Between the greased reducer and the motor of a small joint we need a wall that also carries the shaft's bearing and holds the motor together. z = 0 is the face toward the reducer, z rearward.

- Ring gear spigot: 18.205 to 18.210 mm, ending at z = −0.3. The bearing must run true to it. A washer fills the gap to z = 0.
- Bearing: 6 mm outside, 1.8 mm wide, flange 7.1 x 0.5 mm at z = 0.
- Housing: 19.2 mm bore, stepping to 18.8 mm at z = 1. Ring gear and partition are bonded into it.
- Cross pin: 1.96 mm at z = −1.9, 60°.
- Front yoke: 7.24 mm bore, 16 mm outside, at z = 1; 0.8 mm key pin at 7.5 mm radius, 63.75°.
- Rear end plate: at z = 9.4. Its distance sets two 0.2 mm air gaps. Its rim reaches forward to z = 8.8, and has three slots 3.24 mm wide, at 40°, 160° and 280°, by which the supports centre and clock it.
- Boards of 16.8 mm lie between, with tabs at 120° and 190°; the housing has air openings at 60°, 140°, 220° and 300°.

It passes about half of 3.5 W to the housing. 1,000 a year.

Shaft alignment and air gaps both hang on this piece, so wall, bearing seat and supports are one part. Aluminium 7075-T6 is non-magnetic, conducts heat and is strong in thin sections. The motor side is turned and milled; skirt and bearing seat are then bored in one chucking, so they run true to each other.

The skirt grips the spigot with a bore of 18.195 to 18.203 mm, at least 0.002 mm tight at 20 °C. Aluminium outgrows the steel spigot by about 0.002 mm for every 10 K, so 30 K warmer the loosest pair has 0.004 mm of play, and the bond of both pieces in the housing must keep them centred. The wall is 1 mm thick and stops on the housing's step. A recess takes the bearing's flange, which the washer traps. A 7.2 mm hub round the bearing centres the yoke.

Three legs, 3.2 mm wide, reach to z = 9.4 and set the end plate's distance directly. They stand at 40°, 160° and 280°, clear of air openings and tabs, and their 17.3 mm inner diameter clears the boards. A notch in the skirt takes the cross pin and clocks the motor.

The model, in FreeCAD:

```python
"""Partition."""

import math
import FreeCAD as App
import Part
from FreeCAD import Vector

PRESS = 0.01  # the skirt's outside is turned this much under, since it swells on the spigot
RING_PRESS = 0.005
BOND = 0.04
SLIP = 0.1
LOOSE = 0.2  # room for the cross pin in its notch, along the axis
LEAD = 0.1  # lead-in chamfer on thin walls
MID_LEAD = 0.2
MOTOR_BEARING, MOTOR_FLANGE = (2.5, 6, 1.8), (7.1, 0.5)  # F682X
GEAR_BORE = 19.2  # the bonded ring gear and partition back this thin wall
MOTOR_BORE = 18.8
WINDOW_ANGLES = (60, 140, 220, 300)
CROSS_PIN_D = 2
CROSS_PIN_AT = 7.2
PLATE_T = 1
CARRIER_T = 3.4
SPACER_T = 0.2
THRUST_T = 0.3
PILOT_D = 18.2  # the skirt's bore, which the ring gear's spigot centres
CAM_W = 2
PARTITION_T = 1
LEG_ANGLES, LEG_W, LEG_BORE = (40, 160, 280), 3.2, 17.3  # between the windows; they carry the end plate and set the air gaps
YOKE_HUB_D = 7.2
YOKE_T = 1
CORE_H = 2.3
STAGGER = 7.5  # half a cogging period between the stators, which leaves 0.3 of 2.2 mN m
AIR_GAP = 0.2
ROTOR_T = 1.4
KEY_D = 0.8
KEY_R = 7.5
KEY_ANGLE = 60
GEAR_AT = PLATE_T + CARRIER_T
SPACERS_AT = (GEAR_AT, GEAR_AT + SPACER_T + CAM_W)
CAMS_AT = [depth + SPACER_T for depth in SPACERS_AT]
THRUST_AT = CAMS_AT[1] + CAM_W
PARTITION_AT = THRUST_AT + THRUST_T
FRONT_YOKE_AT = PARTITION_AT + PARTITION_T
FRONT_FILM_AT = FRONT_YOKE_AT + YOKE_T
ROTOR_AT = FRONT_FILM_AT + CORE_H + AIR_GAP
REAR_YOKE_AT = ROTOR_AT + ROTOR_T + AIR_GAP + CORE_H
END_PLATE_AT = REAR_YOKE_AT + YOKE_T
MOTOR_SEAT_D = MOTOR_BEARING[1] - RING_PRESS
GEAR_D, MOTOR_D = GEAR_BORE - BOND, MOTOR_BORE - BOND
SKIRT_D, SKIRT_L = GEAR_D - PRESS, PARTITION_AT - CROSS_PIN_AT
CROSS_PIN_ANGLE = WINDOW_ANGLES[0]
ORIGIN, AXIS = Vector(0, 0, 0), Vector(0, 0, 1)


def polar(radius, angle):
    return radius * math.cos(math.radians(angle)), radius * math.sin(math.radians(angle))


FRONT_KEY = polar(KEY_R, KEY_ANGLE + STAGGER / 2)


def half_section(*corners):
    """Half the section of a turned piece, from corners (diameter, z) or (diameter, z, chamfer)."""
    spots = [Vector(c[0] / 2, 0, c[1]) for c in corners]
    outline = []
    for k, (corner, spot) in enumerate(zip(corners, spots)):
        if len(corner) == 3:
            outline += [spot + (near - spot).normalize() * corner[2] for near in (spots[k - 1], spots[(k + 1) % len(spots)])]
        else:
            outline.append(spot)
    return Part.Face(Part.makePolygon(outline + outline[:1]))


hub_top, leg_top = MOTOR_BEARING[2], END_PLATE_AT - PARTITION_AT
recess_d, recess_h = MOTOR_FLANGE[0] + SLIP, MOTOR_FLANGE[1]

# The ring's seam is turned to the far side, clear of the leg
leg_section = half_section((LEG_BORE, PARTITION_T), (MOTOR_D, PARTITION_T), (MOTOR_D, leg_top), (LEG_BORE, leg_top, MID_LEAD))
leg = leg_section.rotated(ORIGIN, AXIS, 180).revolve(ORIGIN, AXIS, 360)
leg = leg.common(Part.makeBox(MOTOR_D, LEG_W, leg_top, Vector(0, -LEG_W / 2, 0)))

partition = half_section((recess_d, 0), (PILOT_D, 0), (PILOT_D, -SKIRT_L, LEAD), (SKIRT_D, -SKIRT_L), (SKIRT_D, PARTITION_T), (YOKE_HUB_D, PARTITION_T),
                         (YOKE_HUB_D, hub_top, MID_LEAD), (MOTOR_SEAT_D, hub_top), (MOTOR_SEAT_D, recess_h, LEAD), (recess_d, recess_h))
# The seam falls in the notch, so the skirt's faces stay whole
partition = partition.rotated(ORIGIN, AXIS, CROSS_PIN_ANGLE).revolve(ORIGIN, AXIS, 360)
partition = partition.multiFuse([leg.rotated(ORIGIN, AXIS, angle) for angle in LEG_ANGLES])

# The cross pin lies in this notch, and clocks the motor to the barrel
notch_h = CROSS_PIN_D + LOOSE
notch = Part.makeBox(SKIRT_D, CROSS_PIN_D, notch_h, Vector(0, -CROSS_PIN_D / 2, -SKIRT_L - notch_h / 2))
partition = partition.cut(notch.rotated(ORIGIN, AXIS, CROSS_PIN_ANGLE))
partition = partition.cut(Part.makeCylinder(KEY_D / 2, SKIRT_L + leg_top, Vector(*FRONT_KEY, -SKIRT_L)))

result = partition
Part.show(result)
```
